- End fitting for the thin stays that hold up a drone's spraying boom. The same piece should serve at both ends of a stay.
- Stay: carbon tube, 8 mm outside, bonded in. Its end begins 13 mm from the fixing screw's axis.
- The stay slopes at 11.2° to the horizontal. The M4 fixing screw is vertical at both ends, and clamps against a level face.
- A flanged steel sleeve takes the screw's preload: 6.9 mm outside, 4 mm long, flange 10 mm across.
- Load: about 16 N along the stay in a hard landing, with constant vibration.
- Sun, rain and farm chemicals.
- 4,000 a year.

At 4,000 a year a small moulding pays, and glass-filled nylon is stiff and light.

One end is a socket, the other a 12 mm ball cut by two flats 4 mm apart. The flats are tilted 11.2° to the socket, so they lie level while the stay slopes. Turned end for end, the piece fits the other end too. The flats match the sleeve's length, so the screw clamps steel and not plastic.

The socket holds 18 mm of the stay, with a slight taper that leaves room for glue. Its outside is 11.2 mm across. The least section, about 16 mm², lies in the neck behind the ball; 16 N there is about 1 MPa.

The mould opens up and down, square to the stay, so that the flats draw freely, and a slide forms the socket. Opened sideways, the flats would have no draft. The 7 mm hole for the sleeve leans 11.2° to the mould's opening, where a fixed pin would lock, so it is drilled afterwards in a jig.

CAD program (FreeCAD, mm):

```python
"""Stay eye."""

import math
import FreeCAD as App
import Part
from FreeCAD import Vector

ARM_Z = 400                       # height of the drone's arms; the heights here only set the stay's slope
CLAMP_H = 22.5
BOOM_Z = 165
STAY_D = 8
STAY_CLAMP_X = 1436
ANCHOR = (200, 116)
PIPE_CLAMP_H = 9
PIPE_CLAMP_BOLT = 11.5
EYE_D, EYE_T, EYE_SOCKET = 12, 4, (13, 31)
EYE_HOLE = 7
PLATE_T = 1.5
UPPER_PLATE_Z = ARM_Z + CLAMP_H
DECK_Z = UPPER_PLATE_Z + PLATE_T

ORIGIN = Vector(0, 0, 0)
X_AXIS = Vector(1, 0, 0)
Y_AXIS = Vector(0, 1, 0)


def outline(corners, y=0):
    """A polygon face from corners (x, z), square to the y axis."""
    points = [Vector(x, y, z) for x, z in corners]
    return Part.Face(Part.makePolygon(points + points[:1]))


def round_body(corners):
    """A solid of revolution about x from corners (r, x)."""
    return outline([(x, r) for r, x in corners]).revolve(ORIGIN, X_AXIS, 360)


STAY_TOP = Vector(*ANCHOR, DECK_Z - EYE_T / 2)
STAY_TIP = Vector(STAY_CLAMP_X, PIPE_CLAMP_BOLT, BOOM_Z + PIPE_CLAMP_H + EYE_T / 2)
STAY_SPAN = (STAY_TOP - STAY_TIP).Length
STAY_SLOPE = math.degrees(math.asin((STAY_TOP.z - STAY_TIP.z) / STAY_SPAN))


def eye_socket():
    """The seat of the stay, cored on into the neck."""
    r, (floor, mouth) = STAY_D / 2, EYE_SOCKET
    return round_body([(0, floor - 3.5), (0.8, floor - 3.5), (r - 1, floor), (r + 0.03, floor), (r + 0.2, mouth - 0.5), (r + 0.6, mouth), (0, mouth)])


def eye_form():
    """A socket along x, and a ball with two flats that lie level when the stay slopes."""
    r, ball, half = STAY_D / 2 + 1.6, EYE_D / 2, EYE_T / 2
    form = round_body([(0, 3), (2.8, 3), (2.8, ball + 1.5), (r, EYE_SOCKET[0] - 1), (r, EYE_SOCKET[1]), (0, EYE_SOCKET[1])])
    form = form.fuse(Part.makeSphere(ball)).removeSplitter()
    for way in (1, -1):
        waste = outline([(-EYE_D, way * half), (ball + 0.5, way * half), (ball + 8.5, way * (half + 8)), (-EYE_D, way * (half + 8))], -EYE_D)
        waste = waste.extrude(Vector(0, 2 * EYE_D, 0))
        form = form.cut(waste.rotated(ORIGIN, Y_AXIS, STAY_SLOPE))
    return form


hole = Part.makeCylinder(EYE_HOLE / 2, EYE_D, Vector(0, 0, -EYE_D / 2))
eye = eye_form().cut(eye_socket())
eye = eye.cut(hole.rotated(ORIGIN, Y_AXIS, STAY_SLOPE))

result = eye.removeSplitter()
Part.show(result)
```
